Three motor leads, each 2 mm in diameter and 2.1 mm apart, lie side by side along the flat top of a drone's arm and must be held down and shielded from the propeller's wash and from knocks. The arm is 17 mm wide; measured from the motor axis, the leads' shrink sleeve ends at 27.5 mm and the body's plates begin at 96.6 mm, while the propeller passes 19 mm above the arm. A label 19 × 7 mm goes on top, the owner must be able to free the leads when changing a motor, and 8,000 are needed a year for outdoor use.

A constant section is enough here, so I saw the cover from PVC channel.

It is 9 mm wide and 3.4 mm high with 1.1 mm walls. Inside that leaves 6.8 × 2.3 mm for a row of leads 6.2 mm wide and 2 mm high, so they lie flat and cannot cross. The channel is open below: once it is peeled off the arm, the leads lift out sideways with their plug still on.

The two feet give 2 × 1.1 × 45 = 99 mm² for adhesive. At 45 mm long, the cover fits between sleeve and body with room for the leads to bend at both ends.

The top corners have a 1 mm radius, which leaves a flat exactly 7 mm wide for the label.

CAD program (build123d, mm):

```python
"""Wire cover. x runs along the arm, z is up from its top; the origin is at the cover's middle, 61 mm from the motor axis."""

from build123d import *

COVER_L = 45
COVER_W = 9
COVER_H = 3.4
COVER_WALL = 1.1
COVER_R = 1


def rounded(corners):
    """A face through corners (x, y, radius), anticlockwise."""
    with BuildSketch() as sketch:
        Polygon(*[corner[:2] for corner in corners], align=None)
        for x, y, radius in corners:
            if radius:
                fillet(sketch.vertices().sort_by_distance((x, y, 0))[0], radius)
    return sketch.sketch


COVER_PROFILE = [(COVER_W / 2 - COVER_WALL, 0, 0), (COVER_W / 2, 0, 0), (COVER_W / 2, COVER_H, COVER_R), (-COVER_W / 2, COVER_H, COVER_R),
                 (-COVER_W / 2, 0, 0), (COVER_WALL - COVER_W / 2, 0, 0), (COVER_WALL - COVER_W / 2, COVER_H - COVER_WALL, 0),
                 (COVER_W / 2 - COVER_WALL, COVER_H - COVER_WALL, 0)]

with BuildPart() as cover:
    extrude(Plane.YZ * rounded(COVER_PROFILE), COVER_L / 2, both=True)

result = cover.part
```
